The rotor of our servo motor needs a steel core 45 mm long to carry ten magnets. Please design its sheet. We build 10,000 motors a year, so expect 900,000 sheets or so.

From the axis: the shaft's seat is 36.04 mm across, with a keyway 5 mm wide whose floor is 16 mm from the axis. The core is pressed on and must pass 14.3 N m both ways without slipping. The magnets are 19 mm wide, with inner faces curved to a radius of 35.55 mm, glued with 0.05 mm of adhesive and evenly spaced. Whoever glues them has no fixture to set the spacing. Top speed is 3000 rpm. The core should come off the press in one piece.

With no gluing fixture, the sheet itself has to space the magnets. Ten small ribs, 2.9 mm wide and 1 mm high, stand on the 71 mm rim and leave each magnet about 0.1 mm a side.

A tab in the 36 mm bore, 4.9 mm wide and reaching in to 16.2 mm from the axis, replaces a loose key. Over 90 sheets the peak torque presses it with less than 15 MPa. The 0.04 mm press fit keeps the core from rocking when the torque reverses.

M400-50A at 0.5 mm is stamped in a progressive die. Five half-sheared pegs, 2 mm across and 0.25 mm high, clinch the sheets on a 50 mm circle. Between them, on the same circle, ten 5 mm holes take nearly 70 g off the core.

CAD program (CadQuery, mm):

```python
"""Rotor lamination."""

from math import cos, radians, sin
import cadquery as cq

SHEET_T = 0.5
INTERLOCK = (2, 0.25)
POLES = 10
ROTOR_D = 71
POLE_RIB, ROTOR_LOCKS = 2.9, (25, 5)
CORE_SEAT = 36
CORE_KEY = (5, 2)
VENT_D, VENT_CIRCLE = 5, 50


def polar(r, angle):
    return r * cos(radians(angle)), r * sin(radians(angle))


def lock_places(radius, count, start=0):
    return [polar(radius, start + k * 360 / count) for k in range(count)]


ROTOR_PEGS = lock_places(*ROTOR_LOCKS, 90)


def rotor_sheet():
    """Ribs between the poles space the magnets; a tab in the bore keys it to the shaft."""
    rib = (
        cq.Workplane("XY")
        .box(2, POLE_RIB, SHEET_T, centered=(True, True, False))
        .edges("|Z")
        .fillet(0.3)
        .val()
    )
    ribs = (
        cq.Workplane("XY")
        .polarArray(ROTOR_D / 2, 0, 360, POLES)
        .eachpoint(lambda loc: rib.moved(loc))
    )
    tab = (
        cq.Workplane("XY")
        .box(CORE_KEY[0] - 0.1, 2 * CORE_KEY[1] - 0.4, SHEET_T, centered=(True, True, False))
        .edges("|Z")
        .fillet(0.3)
        .translate((0, CORE_SEAT / 2, 0))
    )
    vents = (
        cq.Workplane("XY")
        .polarArray(VENT_CIRCLE / 2, 0, 360, POLES)
        .circle(VENT_D / 2)
        .extrude(SHEET_T)
    )
    return (
        cq.Workplane("XY")
        .circle(ROTOR_D / 2)
        .circle(CORE_SEAT / 2)
        .extrude(SHEET_T)
        .union(ribs)
        .union(tab)
        .cut(vents)
    )


sheet = rotor_sheet()
pegs = ROTOR_PEGS

# The die parts the stacks by piercing a stack's rearmost sheet where it pegs the others; that sheet is drawn like them
d, height = INTERLOCK
locks = cq.Workplane("XY").pushPoints(pegs).circle(d / 2).extrude(-height)
lamination = sheet.union(locks).cut(locks.translate((0, 0, SHEET_T)))

result = lamination
```
